The fixed end of a switch's toggle spring needs a seat that rocks 15° each way as the contacts change over. It pivots in two 2.65 mm bores in the plastic case, whose mouths are 7.4 mm apart and whose floors are at least 12.8 mm apart; the spring, 5.5 mm outside and 4.2 mm inside, rests 2 mm from the pivot axis and pushes towards it with up to 20 N. A flat steel rod, 2.6 mm wide and 1 mm thick, runs through the spring and slides through the seat, with its width square to the pivot axis; its 4 mm wide end comes within 2.6 mm of the axis on the far side, and must go in during assembly but not come out in use. Production takes 200,000 a year.

Rocking, guiding and locking are combined in one small block with two stubs, injection moulded in PA6. The bore and keyway run in the direction the mould opens and the parting line passes through the stubs, so no slides are needed.

The block is 7 mm square, which carries the whole 5.5 mm spring and leaves 0.2 mm at each side between the bores' mouths. It is 4 mm thick, so the spring sits 2 mm from the pivot and the rod's end stays clear behind.

The rod slides in a 3 mm bore. A 1.25 x 4.25 mm keyway, set along the pivot axis, lets its 4 mm end through. In use the rod stands a quarter turn away, and its end overlaps the bore by 0.5 mm at each side.

The stubs are 2.5 mm thick and 12.4 mm over their ends. Each takes 10 N about 1.25 mm from the block, which bends it with 10 x 1.25 x 32 / (3.14 x 2.5³) = 8 MPa, little for this plastic.

The part in build123d (millimetres):

```python
"""Trunnion. Spring seat that rocks in the case. The rod's head passes the keyway, and a quarter turn makes rod and spring captive."""

from build123d import *

ROD_T = 1
ROD_W = 2.6
ROD_HEAD = (4, 1.6)
TRUNNION, TRUNNION_H, STUB = 7, 4, 2.5

with BuildPart() as trunnion:
    Cylinder(STUB / 2, 12.4, rotation=(90, 0, 0))
    chamfer(trunnion.edges().filter_by(GeomType.CIRCLE), 0.4)
    with BuildSketch():
        RectangleRounded(TRUNNION, TRUNNION, 1)
    extrude(amount=TRUNNION_H / 2, both=True)
    Cylinder(ROD_W / 2 + 0.2, TRUNNION_H, mode=Mode.SUBTRACT)
    Box(ROD_T + 0.25, ROD_HEAD[0] + 0.25, TRUNNION_H, mode=Mode.SUBTRACT)

result = trunnion.part
```
